Thirty times a year, a small dispensing robot needs a support that ties the moving end of a cable chain to its travelling table. It fixes to the vertical front face of a motor mount, at two M3 threads 12 mm apart and 62 above the deck, and holds the chain's end bracket (15 wide, two M3 screws 8 apart, in a row parallel to that face and centred on its threads) with its underside 12.9 above the deck and its centreline 64 behind that face. The motor hangs in between, from 13 to 55 behind the face and down to 18 above the deck, and the chain and its cables load the support with 1 N at most.

The support must drop down the front of the mount and pass back under the motor, with almost no load. One strip of sheet bent once does it. It is 5052-H32, which bends well, 1.52 thick and 24 wide, cut by laser with all four 3.4 mm holes in the blank.

The leg is 56.6 high and ends 6 mm above the screws. The foot is 73 long, to the far side of the chain. Its top lies at 12.9 mm, which leaves 5.1 mm under the motor. The inside bend radius is 2 mm.

Stiffness is the only question. For 1 N at the chain, the foot bends by 0.18 mm, and the leg's turning adds about 0.42. The end sinks 0.6 mm, with 11 mm of air below it, so no rib or second flange is needed.

The model, in FreeCAD:

```python
"""Chain bracket. Origin in the middle of the outer corner; the foot points along y."""

import math
import FreeCAD as App
import Part
from FreeCAD import Vector

DOWN = Vector(0, 0, -1)
FRONT = Vector(0, -1, 0)
THIN = 1.52
BEND_R = 2
CLEAR = {2.5: 2.9, 3: 3.4, 4: 4.5, 5: 5.5}
CHAIN_W = 15
CHAIN_H = 10
CHAIN_PITCH = 11
CHAIN_HOLES = (8, 16)
Y_ROD_H = 65
BLOCK_UNDER = 6.5
FRAME_UNDER = Y_ROD_H - BLOCK_UNDER
X_MOTOR = (-50, 151)
X_CHAIN_AT, X_CHAIN_LINKS = (42, 181), (7, 5, 2)  # middle of the loop; links in the lower run, the loop and the upper run
X_CHAIN_R = CHAIN_PITCH / 2 / math.sin(math.pi / 2 / X_CHAIN_LINKS[1])
X_CHAIN_UNDER = FRAME_UNDER - CHAIN_H - 2 * X_CHAIN_R
X_CHAIN_LOWER = [(X_CHAIN_AT[0] - X_CHAIN_LINKS[0] * CHAIN_PITCH - s, X_CHAIN_AT[1]) for s in CHAIN_HOLES]
X_MOUNT_LEG = (-34, -22)
BRACKET_X, BRACKET_W, BRACKET_TOP, BRACKET_SCREW_H = -47, 24, 68, 62
BRACKET_Y = X_MOTOR[1] + X_MOUNT_LEG[0]
BRACKET_SCREWS = [(BRACKET_X + x, BRACKET_Y, BRACKET_SCREW_H) for x in (-6, 6)]


def level(points, z, offset=(0, 0)):
    """A hole pattern, shifted and set at a height."""
    return [(x + offset[0], y + offset[1], z) for x, y in points]


def clear(part, points, way, size, depth):
    """Clearance holes for a screw size, into the face that looks along way."""
    return part.cut([Part.makeCylinder(CLEAR[size] / 2, depth, Vector(*point), -way) for point in points])


def angle_section(leg, foot):
    """Sheet bent once: the outer corner at the origin, the foot along x and the leg along y."""
    c = BEND_R + THIN  # centre of the bend, in x and y

    def bend(r, start, end):
        middle = c - r * math.sqrt(0.5)
        return Part.Arc(start, Vector(middle, middle, 0), end).toShape()

    outer = [Vector(0, c, 0), Vector(c, 0, 0)]
    inner = [Vector(c, THIN, 0), Vector(THIN, c, 0)]
    foot_end = Part.makePolygon([outer[1], Vector(foot, 0, 0), Vector(foot, THIN, 0), inner[0]])
    leg_end = Part.makePolygon([inner[1], Vector(THIN, leg, 0), Vector(0, leg, 0), outer[0]])
    edges = [bend(BEND_R + THIN, *outer)] + foot_end.Edges + [bend(BEND_R, *inner)] + leg_end.Edges
    return Part.Face(Part.Wire(edges))


under, front = X_CHAIN_UNDER - THIN, BRACKET_Y - THIN
section = angle_section(BRACKET_TOP - under, X_CHAIN_AT[1] + CHAIN_W / 2 - front)
# stand the section up: its x along y, its y along z
section.Placement = App.Placement(Vector(-BRACKET_W / 2, 0, 0), App.Rotation(Vector(1, 1, 1), 120))
part = section.extrude(Vector(BRACKET_W, 0, 0))
part = clear(part, level(X_CHAIN_LOWER, 0, (-BRACKET_X, -front)), DOWN, 3, THIN)
part = clear(part, [(x - BRACKET_X, 0, z - under) for x, y, z in BRACKET_SCREWS], FRONT, 3, THIN)

result = part
Part.show(result)
```
